A 19 kg battery, 200 mm long, 380 mm wide and 180 mm high, rides in the rear of a patrol robot, and this part carries it between two steel frame rails. The rails' inner faces are 396.25 mm apart and run from 2 mm below to 30 mm above the part's underside, which is the datum. Two hold-down straps cross the battery 110 mm either side of the centreline; each has two M6 screws 236 mm apart. For service, with the battery out, a computer slides in from the front with its base 7 mm above the datum, over a 3 mm battery pad. Sills and kerbs load the battery to 3 g. The yearly need is 150.

The tray is laser-cut from 1.9 mm S235, which welds to the steel rails, and folded on four sides. The side lips stand 16 mm high and give the weld its length against the rails. The rear lip also turns up. The front lip turns down, because an upward one would stand 9 mm into the computer's path. The floor and pad together are 4.9 mm high, which leaves about 2 mm under the computer.

Front and rear lips work as beams between the rails. At 3 g each carries 280 N; with the 67 mm strip of floor beside it, the stress is about 100 MPa.

Two windows of 130 × 110 mm take out 0.4 kg. Four 8.7 mm holes take M6 clinch nuts, so the straps screw down from above.

The part in CadQuery (millimetres):

```python
"""Battery tray. Its front lip turns down, so that the computer slides out over it."""

import cadquery as cq

CLINCH = {3: (4.2, 6.3, 1.5), 4: (5.4, 7.9, 2), 6: (8.7, 11, 4)}  # shank, body, height
SKIN = 1.9
BEND_R, SEAM_GAP = 2, 0.5
TUBE = 31.75
RAIL_Y = 214
INNER_Y = RAIL_Y - TUBE / 2
STRAP_Y = 110
STRAP_PITCH = 236
BATTERY_LIP = 16

HALF_X = 132
OUTER_R = BEND_R + SKIN
SEAM = SKIN + SEAM_GAP / 2  # from the outer corner to the end of a lip
BACK_X, FRONT_X = OUTER_R - HALF_X, HALF_X - BEND_R  # ends of the flat floor
SIDE_Y = INNER_Y - OUTER_R
LOW = SKIN - BATTERY_LIP

# Floor with the back lip up and the front lip down
tray = (
    cq.Workplane("XZ")
    .moveTo(-HALF_X, BATTERY_LIP)
    .lineTo(-HALF_X, OUTER_R)
    .tangentArcPoint((BACK_X, 0), relative=False)
    .lineTo(FRONT_X, 0)
    .tangentArcPoint((HALF_X, -BEND_R), relative=False)
    .lineTo(HALF_X, LOW)
    .lineTo(HALF_X + SKIN, LOW)
    .lineTo(HALF_X + SKIN, -BEND_R)
    .tangentArcPoint((FRONT_X, SKIN), relative=False)
    .lineTo(BACK_X, SKIN)
    .tangentArcPoint((SKIN - HALF_X, OUTER_R), relative=False)
    .lineTo(SKIN - HALF_X, BATTERY_LIP)
    .close()
    .extrude(SIDE_Y, both=True)
)

# Side lips, bent up from the floor
channel = (
    cq.Workplane("YZ", origin=(BACK_X, 0, 0))
    .moveTo(-INNER_Y, BATTERY_LIP)
    .lineTo(-INNER_Y, OUTER_R)
    .tangentArcPoint((-SIDE_Y, 0), relative=False)
    .lineTo(SIDE_Y, 0)
    .tangentArcPoint((INNER_Y, OUTER_R), relative=False)
    .lineTo(INNER_Y, BATTERY_LIP)
    .lineTo(INNER_Y - SKIN, BATTERY_LIP)
    .lineTo(INNER_Y - SKIN, OUTER_R)
    .tangentArcPoint((SIDE_Y, SKIN), relative=False)
    .lineTo(-SIDE_Y, SKIN)
    .tangentArcPoint((SKIN - INNER_Y, OUTER_R), relative=False)
    .lineTo(SKIN - INNER_Y, BATTERY_LIP)
    .close()
    .extrude(FRONT_X - BACK_X)
)

# The lips run on past their bends, to open corners
side_lips = (
    cq.Workplane("XY", origin=(SEAM - HALF_X, 0, OUTER_R))
    .pushPoints([(0, INNER_Y - SKIN / 2), (0, SKIN / 2 - INNER_Y)])
    .box(2 * HALF_X - SEAM, SKIN, BATTERY_LIP - OUTER_R, centered=(False, True, False))
)
back_lip = cq.Workplane("XY", origin=(-HALF_X, 0, OUTER_R)).box(
    SKIN, 2 * (INNER_Y - SEAM), BATTERY_LIP - OUTER_R, centered=(False, True, False)
)
front_lip = cq.Workplane("XY", origin=(HALF_X, 0, LOW)).box(
    SKIN, 2 * INNER_Y, -BEND_R - LOW, centered=(False, True, False)
)
tray = tray.union(channel).union(side_lips).union(back_lip).union(front_lip)

strap_holes = (
    cq.Workplane("XY")
    .rarray(STRAP_PITCH, 2 * STRAP_Y, 2, 2)
    .circle(CLINCH[6][0] / 2)
    .extrude(SKIN)
)
openings = (
    cq.Workplane("XY")
    .pushPoints([(0, 85), (0, -85)])
    .rect(130, 110)
    .extrude(SKIN)
    .edges("|Z")
    .fillet(15)
)

result = tray.cut(strap_holes).cut(openings)
```
